- Closes the back of a robot hand over its servos and rods, and ties the hand's foot to two posts higher up.
- Datum: x across the hand, z up from the wrist flange. All seats lie in one plane.
- Foot, tapped M3: (-11, 63), (-3, 71), (-37.5, 65).
- Posts, tapped M2: (-41, 117.5), (16.5, 117.5).
- Rods and levers move behind the seats' plane and come within 0.9 mm of it.
- Knuckles begin to turn above z 135 and must stay open.
- The load is small: a 0.2 kg object and the servos' reactions.
- It is carried at the end of a long arm, so each gram counts. Five a year.

All five seats share a plane and the rods and levers pass about 1 mm behind it, so the cover has to be flat, with nothing on its inner side. A laser-cut sheet does that without bending. At this load 1.5 mm of 5052 is enough, and the plate weighs about 5,200 mm² × 1.5 mm × 0.0027 g/mm³ = 21 g.

The outline has six straight sides with corners rounded to 2 mm. It is narrow at the foot and widens to 79 mm, so that both post screws lie inside it. The top edge slopes from z = 134.5 to 124 and stays below the knuckles.

Three 3.4 mm holes take the foot's screws and two 2.2 mm holes the posts'. Their clearance takes up small errors between foot and posts when the hand is closed. A fourth 3.4 mm hole at (-21.7, 71.4) is spare.

CAD program (build123d, mm):

```python
"""Back plate, drawn flat: y here is the hand's z. The face on the seats is at z = 0, and the thickness goes outward."""

from build123d import *

CLEAR = {2: 2.2, 2.5: 2.7, 3: 3.4, 4: 4.5, 5: 5.5}  # clearance holes
BACK_SHEET = 1.5
BACK_OUTLINE, BACK_SPARE = [(-31, 134.5), (27, 124), (20, 56.5), (-26, 53), (-40, 56), (-52, 123.5)], (-21.7, 71.4)
BACK_X, BACK_Z = (-41, 16.5), 117.5  # the back plate's upper screws
FOOT_BACK_SCREWS = [(-11, 63), (-3, 71), (-37.5, 65)]


def outline(points, radius):
    with BuildSketch() as flat:
        Polygon(*points, align=None)
        fillet(flat.vertices(), radius)
    return flat.sketch


BACK_SCREWS = [(x, BACK_Z) for x in BACK_X]

with BuildPart() as plate:
    with BuildSketch():
        add(outline(BACK_OUTLINE, 2))
        with Locations(*BACK_SCREWS):
            Circle(CLEAR[2] / 2, mode=Mode.SUBTRACT)
        with Locations(*FOOT_BACK_SCREWS, BACK_SPARE):
            Circle(CLEAR[3] / 2, mode=Mode.SUBTRACT)
    extrude(amount=BACK_SHEET)

result = plate.part
```
